Part: the body of one LC plug, to IEC 61754-20. Datum x = 0 at the nose, X forward, z = 0 on the ferrule's axis.

- Port: takes a 4.47 square frame; needs a 3.1 bore, 3.4 deep, round the ferrule. Its ledge faces x = -8.6 and holds ears 4.3 wide, between z = 3.5 and 4.3; behind it only 2.3 of width is free. Ears are free when 0.8 lower.
- Ferrule barrel: 2.4 hexagon, nose 1.9 diameter at x = -3.15 opening rearward in a cone of 30° a side; it is sprung forward and moves back 0.9.
- Rear cap: 3.1 square stem reaching x = -7.8, with side barbs 3.9 across and 1.4 high, catching at x = -9.45. Its collar starts at x = -12.25.
- Release lever: underside at z = 6.9, rear of x = -12.8, pressing down by up to 2.7 at its tip.

Pull 22 N, or 44 N if one plug takes it all. 500 matings. V-0 plastic; 400,000 a year.

The port fixes the frame and the ears; the spring that carries the ears is mine. I mould it with the body in PA6 V0. A leaf 0.8 mm thick and 3.2 wide runs 6.2 mm from its root to the ears. Lowering them by 0.8 strains it by 1.5 x 0.8 x 0.8 / 6.2² = 2.5%. A full press of the lever takes them further, at most the 1.3 down to the frame: 1.5 x 0.8 x 1.3 / 6.2² = 4.1%. So 500 matings need a test, with the lever fully pressed each time. The leaf rises toward the ears, so a pull on the plug lifts them further into the ledge.

A stiffer arm, 2.3 wide, starts on top of the leaf at x = -4.4. Behind the ears it is 1.1 mm thick and climbs to a rounded bead under the lever. It stiffens the leaf's rear 4.2 mm, which adds strain at the root; but the lever presses well behind the ears, which takes about as much away, so the sums above stand for a press.

Inside, a cone seats the barrel and a hexagon keys it. The rear socket is slit so that it spreads over the cap's barbs, which then sit in side windows. Its walls are only 0.6 mm.

The mould parts on the plane of symmetry, so its halves form latch and windows without side slides, and a core pin enters from each end. The gate is on the latch's tail, off the mating faces.

The model, in CadQuery:

```python
"""LC latch body."""

import math
import cadquery as cq

snug, running = 0.05, 0.1  # play a side: trapped pieces, sliding pieces; also small steps and chamfers
core_draft = 0.5
edge_r, lead = 0.5, 0.3  # rounded edges; chamfers and lead-ins
lc_frame = 4.47
lc_frame_r = 0.4
lc_length = 12.1
lc_recess_d, lc_recess_depth, lc_catch, lc_tip = 3.1, 3.4, -8.6, 1.8
latch_front, latch_root, latch_knee, latch_end = -1.2, -2.4, -4.4, -13.5
latch_angle = 12
arm_angle = 20
latch_gap, latch_t, latch_root_w, latch_arm_t, latch_w, latch_bead_r = 0.4, 0.8, 3.2, 1.2, 2.3, 0.4
ear_w, ear_front, ear_crest, ear_nose = 4.3, -6.6, -7.9, 0.3
lc_window_x, lc_window_l, lc_window_h = -9.0, 0.9, 1.6
lc_socket, lc_socket_front, lc_slit_w, lc_slit_l = 3.2, -7.6, 0.6, 6.5  # socket for the rear cap, slit so that it spreads
lc_ferrule_out = 4.95
barrel_af = 2.4
barrel_nose_d = 1.9
barrel_cone = 30
barrel_x = lc_tip - lc_ferrule_out
shell_h = 6.3
lever_root, lever_knee, lever_tip, lever_top = -15.0, -3.5, 1.2, 7.5
lever_depths = [(-12.0, 0.85), (-8.8, 0.65), (-7.6, 1.2), (lever_knee, 1.2), (-1.0, 0.6), (lever_tip, 0.6)]  # (x, depth): leaf, thumb pad, tip; the lever's x = 0 lies 14.0 behind this part's nose
lever_slope = (lever_top - shell_h / 2) / (lever_knee - lever_root)


def round_piece(*corners):
    """Round piece about X, from its (x, diameter) corners."""
    return cq.Workplane("XY").polyline([(x, d / 2) for x, d in corners]).close().revolve(360, (0, 0, 0), (1, 0, 0))


def across(x):
    return cq.Workplane("YZ", origin=(x, 0, 0))


def side(width):
    """Workplane for a side profile, to be extruded by this width about the middle."""
    return cq.Workplane("XZ", origin=(0, width / 2, 0))


def over_corners(af):
    return af / math.cos(math.radians(30))


def latch_z(x):
    """Height of the latch's underside."""
    leaf, arm = max(latch_knee - max(x, lc_catch), 0), max(lc_catch - x, 0)
    return lc_frame / 2 + latch_gap + leaf * math.tan(math.radians(latch_angle)) + arm * math.tan(math.radians(arm_angle))


def lever_z(x):
    """Height of the lever's top."""
    return min(shell_h / 2 + (x - lever_root) * lever_slope, lever_top)


def lever_underside():
    """(x, z) from the heel of the gap under the lever to its tip."""
    return [(x, lever_z(x) - depth) for x, depth in lever_depths]


def barrel_cone_x(d):
    """How far behind the barrel's nose its cone has this diameter."""
    return -(d - barrel_nose_d) / 2 / math.tan(math.radians(barrel_cone))


def lc_body_bore():
    """Cone seat, hexagon pocket, square socket and its slits, from the rear."""
    pocket_af = barrel_af + 2 * running
    wide = over_corners(pocket_af) + snug
    seat_d = barrel_nose_d + 2 * (lc_recess_depth + barrel_x) * math.tan(math.radians(barrel_cone))
    pocket = across(0).polygon(6, over_corners(pocket_af)).extrude(-lc_length).intersect(
        round_piece((-lc_recess_depth, 0), (-lc_recess_depth, seat_d), (barrel_x + barrel_cone_x(wide), wide),
                    (lc_socket_front, wide), (lc_socket_front, 0)))
    socket = across(-lc_length).rect(lc_socket + snug, lc_socket + snug).extrude(lc_length + lc_socket_front, taper=core_draft)
    slits = across(-lc_length).rect(lc_slit_w, lc_frame).extrude(lc_slit_l)
    return pocket.union(socket).union(slits)


top, root_top = lc_frame / 2, latch_z(latch_root) + latch_t
bead_front, bead_z = latch_end + 2 * latch_bead_r, lever_underside()[-1][1] - snug - latch_bead_r

body = (
    across(0).rect(lc_frame, lc_frame).extrude(-lc_length)
    .edges("|X").fillet(lc_frame_r)
    .faces(">X").chamfer(lead)
)

# the thin, wide part of the latch, which bends
root = (
    side(latch_root_w)
    .polyline([(latch_front, top), (latch_front, root_top), (latch_knee, root_top), (lc_catch, latch_z(lc_catch) + latch_t),
               *[(x, latch_z(x)) for x in (lc_catch, latch_knee, latch_root)], (latch_root, top)])
    .close().extrude(latch_root_w)
    .edges(cq.selectors.NearestToPointSelector((latch_front, 0, root_top))).fillet(edge_r)
    .edges(cq.selectors.NearestToPointSelector((latch_root, 0, latch_z(latch_root)))).fillet(2 * running)
)

# stiff arm, with a bead for the lever
arm = (
    side(latch_w)
    .polyline([(latch_knee, root_top), *[(x, latch_z(x) + latch_arm_t) for x in (ear_front, lc_catch, bead_front)], (bead_front, bead_z)])
    .threePointArc((latch_end + latch_bead_r, bead_z + latch_bead_r), (latch_end, bead_z))
    .polyline([(x, latch_z(x)) for x in (latch_end, lc_catch, latch_knee)], includeCurrent=True)
    .close().extrude(latch_w)
)

# ears; their tops lie level when the latch is down
ears = (
    side(ear_w)
    .polyline([(ear_front, latch_z(ear_front)), (ear_front, latch_z(ear_front) + ear_nose),
               *[(x, latch_z(x) + latch_t) for x in (ear_crest, lc_catch)], (lc_catch, latch_z(lc_catch))])
    .close().extrude(ear_w)
)

recess = round_piece((0, 0), (0, lc_recess_d + snug), (-lc_recess_depth, lc_recess_d - snug), (-lc_recess_depth, 0))
window = cq.Workplane("XY").box(lc_window_l, lc_frame, lc_window_h).translate((lc_window_x, 0, 0))

result = body.union(root).union(arm).union(ears).cut(recess).cut(lc_body_bore()).cut(window)
```
